The top of a floor robot has a hinged lid behind and this fixed plate in front. Datum: robot centre on the floor, x rearward, z up, in mm.

- Fill the front of a round tray of radius 102.2, from its floor at z 47.5 to z 50. The lid's straight edge is at x −59.5.
- Leave room for a raised island round the button: rear edge at x −74.7, 38.2 wide there, widening forward by 13° a side. Its rear corners are rounded by 6.6, and the tray's two front tips beside it by 4.4.
- The tray has cups of 6.1 bore with floors at z 41.5 at (−80, ±50), each with a 3 mm hole through it, and 3.2 mm holes at (−67, ±20).
- Keep the lid's 4 mm hinge pins down in open cradles: axis x −68, z 46, between y 49.5 and 71.5 on each side. They stick out of an arm of the lid, 16 mm wide, that hooks under the plate. As the lid swings up by 100°, the arm rises to z 47.8 under the plate's rear edge, and behind that edge it sweeps all that lies over 8.5 mm from the axis. A user may lift the robot by its lid, 12.3 N.
- Let a remote's infrared through at (−87, 31).
- 200,000 a year.

The plate must look black yet pass infrared, so it is moulded in clear ABS with a dye that stops visible light only. No window is needed.

It is 2.5 mm thick and follows tray and island with a gap of 0.4 to 0.5 mm. The edge toward the lid stops at x −60.6, which leaves a seam of 1.1 mm. Its upper edges are rounded by 0.6 mm.

Two bosses of 5.6 mm reach down into the cups. Screws come up from below, so none shows. Their pilots end 1.5 mm under the face. Two short pegs in the 3.2 mm holes steady the rear edge.

Shallow recesses over the hinge pins leave 0.2 mm above them: the pins turn freely but can't climb out. If the robot hangs from its lid, the plate at worst pries about the edge straight ahead of each screw, 8.7 mm from the screw and 20.7 mm from the pins. Each screw then sees 6.2 x 20.7/8.7 = 15 N, little for a 2.6 mm thread in a boss 6 mm long.

The model, in build123d:

```python
"""Front panel."""

from math import radians, tan
from build123d import *

ADD, CUT, KEEP = Mode.ADD, Mode.SUBTRACT, Mode.INTERSECT
LEFT, RIGHT = -1, 1
SIDES = (LEFT, RIGHT)
WALL = 2
DRAFT = 0.6
PLAY = 0.3
BOSS_D = 5.6
PILOT_D = 2.1
BODY_R = 140
TOP_Z = 50
DISC_R, LID_X, PANEL_X, LID_T = 101.8, -59.5, -60.6, 2.5
TRAY_Z = TOP_Z - LID_T
CEILING_Z = TRAY_Z - WALL
NOTCH_X, NOTCH_W, NOTCH_FLARE, NOTCH_ROUND, HORN_ROUND = -74.3, 39, 13, 7, 4
HINGE_X = -68
HINGE_Y = 60.5
HINGE_Z = 46
HINGE_PIN = 4
HINGE_PIN_L = 3
HOOK_W = 16
PANEL_SCREWS, PANEL_PEGS, PANEL_BOSS_Z = (-80, 50), (-67, 20), 41.5


def both(*points):
    """The points, on the left and on the right side."""
    return [(x, side * y) for x, y in points for side in SIDES]


def rects(points, length, width, radius=0, angle=0):
    with BuildSketch() as sketch, Locations(*points):
        if radius:
            RectangleRounded(length, width, radius, rotation=angle)
        else:
            Rectangle(length, width, rotation=angle)
    return sketch.sketch


def span(x0, x1, width, radius=0, y=0):
    """A rectangle from x0 to x1: on the centre line, or one at y on each side."""
    middle = (x0 + x1) / 2
    return rects(both((middle, y)) if y else [(middle, 0)], x1 - x0, width, radius)


def discs(points, diameter):
    with BuildSketch() as sketch, Locations(*points):
        Circle(diameter / 2)
    return sketch.sketch


def outline(*corners, plane=Plane.XY):
    """A polygon; a corner with a third number is rounded to that radius."""
    with BuildSketch() as sketch:
        with BuildLine():
            Polyline(*[corner[:2] for corner in corners], close=True)
        make_face()
        for corner in corners:
            if len(corner) > 2:
                fillet(sketch.vertices().sort_by_distance((*corner[:2], 0))[0], corner[2])
    return sketch.sketch.moved(plane.location)


def level(part, z):
    """The edges that lie at the height z."""
    return ShapeList(edge for edge in part.edges() if all(abs((edge @ along).Z - z) < 0.001 for along in (0, 0.5, 1)))


def drafted(sketch, z0, z1, draft=DRAFT, end=0):
    """Prisms of a sketch from z0 to z1, which narrow toward z1 by the draft; end is the radius of their edges there."""
    prisms, way = [], Vector(0, 0, z1 - z0)
    for face in sketch.faces():
        prism = Solid.extrude(face.moved(Location((0, 0, z0))), way)
        if draft:
            walls = [wall for wall in prism.faces() if wall.bounding_box().size.Z > abs(z1 - z0) / 2]
            prism = prism.draft(walls, Plane((0, 0, z0), z_dir=way), draft)
        if end:
            prism = prism.fillet(end, level(prism, z1))
        prisms.append(prism)
    return prisms


def pad(sketch, z0, z1, mode=ADD, draft=DRAFT, end=0):
    """Extrudes a sketch from z0 to z1 with draft."""
    add(drafted(sketch, z0, z1, draft, end), mode=mode)


def pocket(sketch, z0, z1, draft=DRAFT, end=0):
    pad(sketch, z0, z1, CUT, draft, end)


def pilots(points, diameter, mouth, floor):
    """Cored holes for thread-forming screws; with their draft they have this diameter half way down."""
    pocket(discs(points, diameter + lean(abs(floor - mouth))), mouth, floor)


def lean(height):
    """How far a wall of this height leans by its draft."""
    return height * tan(radians(DRAFT))


def disc_outline(grow=0):
    """The black disc, notched round the button."""
    reach = NOTCH_X + DISC_R + 10
    mouth = NOTCH_W / 2 + reach * tan(radians(NOTCH_FLARE))
    x, half = NOTCH_X - grow, NOTCH_W / 2 - grow
    with BuildSketch() as sketch:
        Circle(DISC_R + grow)
        add(outline((x, -half, NOTCH_ROUND - grow), (x, half, NOTCH_ROUND - grow), (x - reach, mouth - grow), (x - reach, grow - mouth)), mode=CUT)
        fillet(sketch.vertices().group_by(Axis.X)[0], HORN_ROUND + grow)
    return sketch.sketch


def disc_plate(x0, x1):
    """A part of the black disc between two cuts across it."""
    with BuildSketch() as sketch:
        add(disc_outline())
        add(span(x0, x1, 2 * BODY_R), mode=KEEP)
    with BuildPart() as plate:
        pad(sketch.sketch, TRAY_Z, TOP_Z, draft=0)
        fillet(plate.edges().group_by(Axis.Z)[-1], 0.6)
    return plate.part


with BuildPart() as panel:
    add(disc_plate(-BODY_R, PANEL_X))
    # Bosses, pegs, and the recesses that keep the lid's pins in their cradles
    pad(discs(both(PANEL_SCREWS), BOSS_D), TRAY_Z, PANEL_BOSS_Z)
    pilots(both(PANEL_SCREWS), PILOT_D, PANEL_BOSS_Z, TRAY_Z + 1)
    pad(discs(both(PANEL_PEGS), 3), TRAY_Z, CEILING_Z, draft=3)
    pocket(span(HINGE_X - 2.8, LID_X, HOOK_W + 2 * (HINGE_PIN_L + PLAY), 0, HINGE_Y), TRAY_Z, HINGE_Z + HINGE_PIN / 2 + 0.2)

result = panel.part
```
